A drone's spray tank sits loose in its frame and could jump out in a bump or a sudden drop. One of these on each side holds it down. Distances are from the aircraft's centre line.

- Under the frame are two flat bosses, 9 mm across, with M4 threaded inserts, 106 and 122 mm out. Their faces are level.
- The tank's side is 91 mm out. A groove in it reaches in to 85 mm; the groove's floor lies 3.5 mm below the bosses' faces, and its roof 8.5 mm above.
- The tank pushes up on each keeper with up to 170 N.
- It is fitted from the side with the tank in place, and removed with a hand tool to clean the tank.
- Spray and fertiliser drip on it.
- 3,000 a year.

A flat tongue is all this needs: screwed under the frame, it reaches over the groove's floor, and the tank can't rise past it. I cut it by laser from 5052-H32 sheet, which resists fertiliser well, and anodise it. No bend or tool is needed.

The thickness follows from the groove. Sheet of 3.04 mm leaves 0.5 mm over the floor, so the tank isn't pinched but can hardly rattle. The tip is 85.5 mm out, 0.5 mm short of the groove's root, and overlaps the tank's side by 5.5 mm.

Between the inner boss and the tip, 16 mm stands free. At worst 170 N x 16 mm = 2.7 N·m bends a section 20 mm wide, or 2,720 / 30.8 = 88 MPa, less than half the yield.

Two 4.5 mm holes keep it from swivelling, and 3 mm corners spare the tank and the fingers.

CAD program (CadQuery, mm):

```python
"""Tank keeper."""

import cadquery as cq

CLEAR = {3: 3.4, 4: 4.5, 5: 5.5, 6: 6.6}  # ISO 273 clearance holes
KEEPER_SCREWS = (106, 122)
KEEPER_TIP, KEEPER_W, KEEPER_T = 85.5, 20, 3.04

keeper = (
    cq.Workplane("XY", origin=(KEEPER_TIP, 0, -KEEPER_T))
    .box(KEEPER_SCREWS[1] + 7 - KEEPER_TIP, KEEPER_W, KEEPER_T, centered=(False, True, False))
    .edges("|Z")
    .fillet(3)
)
holes = (
    cq.Workplane("XY")
    .pushPoints([(x, 0) for x in KEEPER_SCREWS])
    .circle(CLEAR[4] / 2)
    .extrude(-KEEPER_T)
)

result = keeper.cut(holes)
```
